Hold a 12 x 12 x 8 mm camera and the servo that tilts it, as one small head beside a stem. The servo's horn is fixed in the stem, so the servo moves with the head, 45° up and down. Take the tilt axis as datum, in the head's face toward the stem.

The servo's case is 17 x 8.4 mm and 14.5 mm deep, its middle 4.5 mm above the axis. Its lugs have screw holes 20.5 mm apart for 1.6 mm tapping screws. They measure 24 mm from end to end, and their undersides lie 4 mm below the case's top, which stands 0.5 mm inside the head's face so that the horn meets the stem. The stem's foot reaches 5 mm under the head; its top lies 14 mm below the axis, and it runs from 5.5 mm ahead of the axis to 4.5 mm behind. Both units come with leads and plugs attached. A 2 mm decorative fin is glued on top; its root is 6 mm long and 1.4 mm deep, from 2 to 8 mm ahead of the axis. The servo gives 0.05 N m, so keep the head light. One a year, outdoors in the dry.

Two pockets at right angles with thin walls suit a print, here in PETG. The block is 17 mm wide, 21 mm deep and 27.5 mm high. The servo's pocket opens toward the stem, with a wider step 4.5 mm deep for its lugs and 1.3 mm pilot holes. The camera's pocket, 12.4 mm square and 8 mm deep, opens forward, and 2.6 mm of wall remains between the two.

Because the leads can't be taken off, a slot 2 mm wide runs along each pocket to the outside: down for the camera, back for the servo. Both units slide in with their leads on.

The lower front corner is bevelled. Left square, it would swing to 17 mm below the axis at full tilt and strike the stem's foot at 14; bevelled, it clears by about 0.8 mm. A shallow slot on top locates the fin. It is printed with the servo's pocket upward, with support in the camera's pocket and its slot.

The model, in FreeCAD:

```python
"""Camera head. Holds the camera and its own tilt servo. Origin on the tilt axis, in the face beside the stem."""

import FreeCAD as App
import Part
from FreeCAD import Vector

PILOT = {1.6: 1.3, 2.2: 1.7, 2.9: 2.3}
HEAD_W, HEAD_FRONT, HEAD_BACK, HEAD_BOTTOM, HEAD_TOP = 17, -15, 6, -9, 18.5
MICRO_L, MICRO_W, MICRO_H, MICRO_AXIS, MICRO_HOLES = 17, 8.4, 14.5, 4.5, 20.5  # 3 g servo
CAMERA_W, CAMERA_L, LENS_Z, LEAD_SLOT = 12, 8, 5.5, 2
FIN_SHEET = 2
FIN_ROOT = 1.4
FIN_Y = -3
MICRO_TOP, MICRO_LUG = -0.5, -4.5
MICRO_SCREWS = [MICRO_AXIS + e * MICRO_HOLES / 2 for e in (-1, 1)]

flank = [(HEAD_FRONT + 6, HEAD_BOTTOM), (HEAD_BACK, HEAD_BOTTOM), (HEAD_BACK, HEAD_TOP), (HEAD_FRONT + 3, HEAD_TOP), (HEAD_FRONT, HEAD_TOP - 3), (HEAD_FRONT, HEAD_BOTTOM + 5)]
outline = Part.makePolygon([Vector(0, y, z) for y, z in flank + flank[:1]])
head = Part.Face(outline).extrude(Vector(-HEAD_W, 0, 0))
head = head.makeFillet(2, [e for e in head.Edges if abs(e.CenterOfMass.x + HEAD_W / 2) < 0.01])
head = head.makeChamfer(0.5, [e for e in head.Edges if e.CenterOfMass.x < -HEAD_W + 0.01])

cuts = []
for length, depth in ((MICRO_L + 0.4, MICRO_TOP - MICRO_H - 0.3), (MICRO_HOLES + 3.9, MICRO_LUG)):
    width = MICRO_W + 0.4
    cuts.append(Part.makeBox(-depth, width, length, Vector(depth, -width / 2, MICRO_AXIS - length / 2)))
for z in MICRO_SCREWS:
    cuts.append(Part.makeCylinder(PILOT[1.6] / 2, 10, Vector(0, 0, z), Vector(-1, 0, 0)))
camera = CAMERA_W + 0.4
cuts.append(Part.makeBox(camera, CAMERA_L, camera, Vector(-HEAD_W / 2 - camera / 2, HEAD_FRONT, LENS_Z - camera / 2)))
fin = FIN_SHEET + 0.4
cuts.append(Part.makeBox(fin, 6.5, FIN_ROOT, Vector(-HEAD_W / 2 - fin / 2, FIN_Y - 2 - 6.5 / 2, HEAD_TOP - FIN_ROOT)))
cuts.append(Part.makeBox(LEAD_SLOT, CAMERA_L, LENS_Z - HEAD_BOTTOM, Vector(-HEAD_W / 2 - LEAD_SLOT / 2, HEAD_FRONT, HEAD_BOTTOM)))
cuts.append(Part.makeBox(HEAD_W - 3, HEAD_BACK, LEAD_SLOT, Vector(3 - HEAD_W, 0, -LEAD_SLOT / 2)))
for tool in cuts:
    head = head.cut(tool)

result = head.removeSplitter()
Part.show(result)
```
